Under the robot, a pan servo turns this yoke, which holds the tilt servo and one end of the camera's swinging platform. Origin: the pan axis, at the lower face of the pan horn. The tilt axis runs along x at z = −21.

- Pan horn: 1.5 mm thick, hub 7.2 mm, arm 7 mm long toward −x with a 2 mm tip radius. An M2 screw comes from below.
- Tilt servo: output toward +x, ears bearing at x = 8. Its case is 22.8 × 12.2 mm, spans z = −27.1 to −4.3, and reaches back to x = −7.9. Ear screws at z = −1.8 and −29.6. Its lead stays on during fitting.
- Platform's far bracket: 5.5 mm thick, with a 5.5 mm bore, from x = −11.5 to −17.
- Platform: swings 90° each way about the tilt axis and passes round the servo's frame, its upper face 13.5 mm from the axis.
- Three leads, a 2 mm bundle, need tying.

Servo stall is 0.18 N m. Rotor blades pass 40 mm from the pan axis. Ten a year.

The part combines a keyed pocket, an open frame and an axle on three different faces, so it is printed in nylon powder as one PA12 piece.

The pan horn sinks into a pocket of its own outline, 1.5 mm deep with 0.15 mm of play. Its arm carries the torque: 180 / 7 = 26 N at the tip even at stall. The screw only holds the yoke up, through a 2 mm floor.

The tilt servo's frame is 5.5 mm thick, for the grip of its screws in 1.6 mm pilots. One side is open, so the servo slides in with its lead attached. A 4 mm spine on the other side keeps the frame stiff.

Opposite, a 2.6 mm wall tapers down to the tilt axis and carries a stub axle, 5 mm across and 5.5 mm long, in line with the servo's output. The platform is thus held at both ends. A small slotted lug takes a cable tie for the leads.

CAD program (CadQuery, mm):

```python
"""Tilt yoke. Keyed on the pan horn. It frames the tilt servo, has a stub axle in line with its output, and a lug for the cables.
The pan horn's lower face, z = 0 in the text, lies at z = 85 here."""

import cadquery as cq

PRINT_PLAY = 0.15  # on each side of what a printed piece takes in
TAP_PILOT, TAP_CLEAR = 1.6, 2.2  # holes: pilot for the servo's 2 mm thread-forming screws, clearance for the pan horn's M2 screw
TIE_W = 2.5
TIE_T = 1
SERVO_L = 22.8
SERVO_W = 12.2
SERVO_HOLES = (-19.2, 8.6)
SERVO_AXIS = 6.1
SERVO_MID = SERVO_AXIS - SERVO_L / 2
SERVO_PLAY = 0.5
HORN_FACE, HORN_T, HORN_HUB, HORN_REACH, HORN_TIP = 15, 1.5, 7.2, 7, 2
HORN_BACK = 2  # the yoke's floor under the pan horn
PAN_Z, TILT_Z, TILT_X = 100, 64, 8
MOUNT_W, YOKE_BACK, YOKE_WALL, YOKE_FRAME, AXLE_D, BRACKET_T = 16.4, -11, 2.6, 5.5, 5, 5.5
SPINE_T = 4
LUG_W = 5
LUG_H = 5.5
LUG_L = 3.8
LUG_BAR = 2


def horn(play=0):
    """The horn's hub and its arm, along +x."""
    return (
        cq.Workplane("XY")
        .circle(HORN_HUB / 2 + play)
        .extrude(HORN_T)
        .polyline([(0, -2.6 - play), (HORN_REACH, -HORN_TIP - play), (HORN_REACH, HORN_TIP + play), (0, 2.6 + play)])
        .close()
        .extrude(HORN_T)
        .pushPoints([(HORN_REACH, 0)])
        .circle(HORN_TIP + play)
        .extrude(HORN_T)
    )


TILT_SERVO = cq.Plane(origin=(TILT_X, 0, TILT_Z), xDir=(0, 0, -1), normal=(1, 0, 0))
YOKE_TOP = PAN_Z - HORN_FACE + HORN_T
YOKE_LUG = (0, -MOUNT_W / 2, YOKE_TOP - LUG_H / 2)


def tie_lug():
    """It stands out toward -y, with a slot behind its bar for a cable tie."""
    slot = cq.Workplane("XY", origin=(0, LUG_BAR - LUG_L, 0)).box(
        LUG_W, TIE_T + 0.4, TIE_W + 0.5, centered=(True, False, True)
    )
    return (
        cq.Workplane("XY", origin=(0, -LUG_L, 0))
        .box(LUG_W, LUG_L + 1.5, LUG_H, centered=(True, False, True))
        .cut(slot)
    )


def open_window():
    """In a servo's frame: its window, which runs out toward -y, and the pilots of its two screws."""
    return (
        cq.Workplane(TILT_SERVO)
        .pushPoints([(SERVO_MID, -SERVO_W / 2)])
        .rect(SERVO_L + SERVO_PLAY, 2 * SERVO_W + SERVO_PLAY)
        .pushPoints([(x, 0) for x in SERVO_HOLES])
        .circle(TAP_PILOT / 2)
        .extrude(-(YOKE_FRAME + 1))
    )


pocket = horn(PRINT_PLAY).rotate((0, 0, 0), (0, 0, 1), 180).translate((0, 0, PAN_Z - HORN_FACE))
under, spine = YOKE_TOP - HORN_T - HORN_BACK, (SERVO_W + SERVO_PLAY) / 2 + SPINE_T

top = cq.Workplane("XY", origin=(YOKE_BACK, -MOUNT_W / 2, under)).box(
    TILT_X - YOKE_BACK, MOUNT_W, YOKE_TOP - under, centered=False
)
frame = (
    cq.Workplane("YZ", origin=(TILT_X, -MOUNT_W / 2, TILT_Z - 11.5))
    .rect(MOUNT_W / 2 + spine, YOKE_TOP - TILT_Z + 11.5, centered=False)
    .extrude(-YOKE_FRAME)
    .edges("|X and <Z")
    .fillet(7)
)
wall = (
    cq.Workplane("YZ", origin=(YOKE_BACK, 0, 0))
    .polyline([(-5, TILT_Z), (5, TILT_Z), (MOUNT_W / 2, under), (-MOUNT_W / 2, under)])
    .close()
    .extrude(YOKE_WALL)
    .pushPoints([(0, TILT_Z)])
    .circle(5)
    .extrude(YOKE_WALL)
)
axle = (
    cq.Workplane("YZ", origin=(YOKE_BACK, 0, TILT_Z))
    .circle(AXLE_D / 2)
    .extrude(-BRACKET_T)
    .faces("<X")
    .chamfer(0.5)
)
screw = cq.Workplane("XY", origin=(0, 0, under)).circle(TAP_CLEAR / 2).extrude(HORN_BACK)

result = (
    top.union(frame)
    .union(tie_lug().translate(YOKE_LUG))
    .cut(open_window())
    .union(wall)
    .union(axle)
    .cut(pocket)
    .cut(screw)
)
```
